Cover round a robot's neck. It turns with the neck, while the head nods above it. Datum: the neck's top flange, z up, y rearward; mm.

- Flange: 62 across, M4 threads at (±12, 24). A bracket stands on it, x −44 to 30, y −38 to 18.
- Nod axis: along x at y = −20, z = 37; ±15°, stops at ±20°.
- The head's underside has an opening round that axis: 55 to each side, 52 forward, 84 back. The head is a shell turned about x, of 113 radius at its middle and 129 to each end, a little fuller than an ellipse, 2.5 thick, centred 57 above the axis.
- No finger may get into the opening at any angle.
- Head brackets at x = ±48 swing down to z = 17.
- Below, it enters a 103 mm hole in a floor at z = −47.
- Touched by visitors; 150 a year.

A plain tube would leave the large opening agape whenever the head nods. So the sleeve is a 100 mm tube that swells inside the head, and the swelling is turned about the nod axis. The opening's edge then passes it with the same 1.5 mm gap at every angle.

Such a shape is undercut all round, so I sinter it in nylon, 2 mm thick, and paint it silver.

The tube runs down to z = −55, which is 8 mm below the floor's top, with 1.5 mm of play in its hole. The sides end at z = 15, just under the swinging brackets. At the back, where the opening reaches furthest, a tongue 92 mm wide rises to z = 47 and keeps it closed when the head tips.

A 3 mm floor lies on the flange, cut out for the bracket with 0.5 mm all round. Two screws hold it.

The model, in CadQuery:

```python
"""Neck sleeve. z = 0 on the neck tube's flange. Inside the head it swells to a guard, so that no finger gets into the opening."""

import math
import cadquery as cq

HEIGHT = 1450
CLEAR = {2.2: 2.5, 3: 3.4, 4: 4.5, 5: 5.5, 6: 6.6}  # clearance holes
SIDES = (1, -1)
WALL = 3  # the sleeve's floor
THIN = 2  # the sleeve's wall
SKIN = 2.5  # the head's shell
SLEEVE_D, SLEEVE_LOW, SLEEVE_TOP = 100, 1188, 1258
GUARD_PLAY, GUARD_LOW, GUARD_TONGUE = 1.5, 1234, (46, 1290)  # the sleeve fills the head's opening at every tilt; half width and top of its tongue at the back
TONGUE_LAND_R = 63  # about the tilt axis: the tongue's sides end in a land
HEAD_HALF_W, HEAD_R, HEAD_FULL = 129, 113, 2.4
HEAD_AT = (0, -20, HEIGHT - HEAD_R)
NECK_HALF_W, NECK_FRONT, NECK_BACK = 55, (52, 2), (84, 2.8)  # the opening for the neck: (reach, fullness) of each half
TUBE_TOP = 1243
YOKE_X = (-44, 30)
YOKE_Y = (-38, 18)
YOKE_W, YOKE_L, YOKE_MID = YOKE_X[1] - YOKE_X[0], YOKE_Y[1] - YOKE_Y[0], (sum(YOKE_X) / 2, sum(YOKE_Y) / 2)
SLEEVE_SCREWS = [(sx * 12, 24) for sx in SIDES]
TILT_Y, TILT_Z = HEAD_AT[1], 1280  # under the head's middle, so that the level head nearly balances
FAR = 300  # longer than any cover is deep


def block(x, y, z):
    """A box between two values on each axis."""
    (x0, x1), (y0, y1), (z0, z1) = x, y, z
    return cq.Workplane("XY", origin=(x0, y0, z0)).box(x1 - x0, y1 - y0, z1 - z0, centered=False)


def on_oval(half_w, half_h, full, angle):
    """A point of a curve between an ellipse (full 2) and a rectangle."""
    c, s = math.cos(math.radians(angle)), math.sin(math.radians(angle))
    scale = (abs(c) ** full + abs(s) ** full) ** (-1 / full)
    return half_w * c * scale, half_h * s * scale


def neck_guard(reach, full, inset, start, swing):
    """What lies just inside the path that one half of the head's opening takes about the tilt axis; start and swing in degrees from straight down."""
    gap, profile = GUARD_PLAY + inset, []
    for angle in range(0, 181, 15):
        x, y = on_oval(NECK_HALF_W - gap, reach - gap, full, angle)
        girth = (HEAD_R - SKIN - gap) * (1 - abs(x / (HEAD_HALF_W - SKIN - gap)) ** HEAD_FULL) ** (1 / HEAD_FULL)
        profile.append((x, -math.hypot(y, HEAD_AT[2] - math.sqrt(girth**2 - y**2) - TILT_Z)))
    guard = (
        cq.Workplane("XZ", origin=(0, TILT_Y, TILT_Z - TUBE_TOP))
        .transformed(rotate=(start, 0, 0))
        .moveTo(*profile[0])
    )
    for middle, last in zip(profile[1::2], profile[2::2]):
        guard = guard.threePointArc(middle, last)
    return (
        guard.lineTo(profile[-1][0], 0)
        .lineTo(profile[0][0], 0)
        .close()
        .revolve(swing, (0, 0, 0), (1, 0, 0))
    )


def sleeve_body(inset):
    tube = (
        cq.Workplane("XY", origin=(0, 0, SLEEVE_LOW - TUBE_TOP - inset))
        .circle(SLEEVE_D / 2 - inset)
        .extrude(SLEEVE_TOP - SLEEVE_LOW)
    )
    return (
        neck_guard(*NECK_BACK, inset, 0, 120)
        .intersect(block((-FAR, FAR), (-FAR, FAR), (GUARD_LOW + inset - TUBE_TOP, FAR)))
        .union(neck_guard(*NECK_FRONT, inset, -120, 120))
        .union(tube)
    )


half_w, top = GUARD_TONGUE

# the floor that the yoke stands in
floor = (
    cq.Workplane("XY")
    .circle(FAR / 2)
    .pushPoints([YOKE_MID])
    .rect(YOKE_W + 1, YOKE_L + 1)
    .pushPoints(SLEEVE_SCREWS)
    .circle(CLEAR[4] / 2)
    .extrude(WALL)
    .intersect(sleeve_body(THIN / 2))
)

land = (
    cq.Workplane("YZ", origin=(0, TILT_Y, TILT_Z - TUBE_TOP))
    .circle(TONGUE_LAND_R)
    .extrude(FAR / 2, both=True)
)
tongue = block((-half_w, half_w), (0, FAR), (0, top - TUBE_TOP)).cut(land)

sleeve = (
    sleeve_body(0)
    .cut(sleeve_body(THIN))
    .union(floor)
    .cut(block((-FAR, FAR), (-FAR, FAR), (SLEEVE_TOP - TUBE_TOP, FAR)).cut(tongue))
)

result = sleeve
```
